Between a flat electric heater and the rigid insulation below it we need a layer that evens out the pressure and houses two temperature probes. It works at up to about 570 °C.

Datum is the heater's centre, +y to the rear.

- Heater: 173.5 square. The ceramic recess round this layer is at least 179.5 square; where it is narrowest, at the layer's upper face, its corners are R10.3.
- Probes: 2 mm across. Both rise from below. One turns at (−4, 62) and runs 55 mm towards −y; the other turns at (4, 62) and runs 55 mm towards +x. They must be pressed against the heater.
- Two live leads, 7 wide and 0.5 thick, pass upward at (±5.5, 72).

Springs and vessel press the stack together with 250 to 400 N. The probes go in before this layer. Quantity: 20,000 a year.

Two hard faces would touch only at their high spots, so this layer has to be soft and still stand 570 °C. Ceramic fibre in its soft, paper-like grade does that. A laser cuts it without pulling at the fibres.

It is 2 mm thick, the same as the probes. When it settles under the springs, the insulation below comes to bear on the probes and holds them against the heater. A thicker layer would leave them loose.

Each probe lies in a slot 3 mm wide, so the mat drops over probes already in place. One window, 21 × 16, centred at (0, 66), passes both leads and both probe bends; separate holes would leave weak strips of fibre between them. The outline is 179 square with R10 corners. It covers the whole heater and nearly fills the recess, which centres it.

The model, in CadQuery:

```python
"""Sensor mat. A soft layer that spreads the push of the insulation below over the whole heater. It gives 0.2, so that the insulation bears on the probes in its slots."""

import cadquery as cq

DUCT_AT = (0, 68)
MAT_W = 179
MAT_R = 10
MAT_T = 2
SENSOR_X = 4
SENSOR_Y = DUCT_AT[1] - 6
SENSORS = [(-SENSOR_X, SENSOR_Y), (SENSOR_X, SENSOR_Y)]
PROBE_SLOT = 3
PROBE_L = 55
PROBE_TURNS = (0, 90)
PROBES = list(zip(SENSORS, PROBE_TURNS))
MAT_WINDOW, MAT_WINDOW_AT = (21, 16, 2), (0, SENSOR_Y + 4)

mat = cq.Workplane("XY").rect(MAT_W, MAT_W).extrude(MAT_T).edges("|Z").fillet(MAT_R)

window_w, window_h, window_r = MAT_WINDOW
window = (
    cq.Workplane("XY")
    .center(*MAT_WINDOW_AT)
    .rect(window_w, window_h)
    .extrude(MAT_T)
    .edges("|Z")
    .fillet(window_r)
)
mat = mat.cut(window)

for (x, y), turn in PROBES:
    slot = (
        cq.Workplane("XY")
        .transformed(offset=(x, y, 0), rotate=(0, 0, turn))
        .center(0, -PROBE_L / 2)
        .slot2D(PROBE_L + PROBE_SLOT, PROBE_SLOT, 90)
        .extrude(MAT_T)
    )
    mat = mat.cut(slot)

result = mat
```
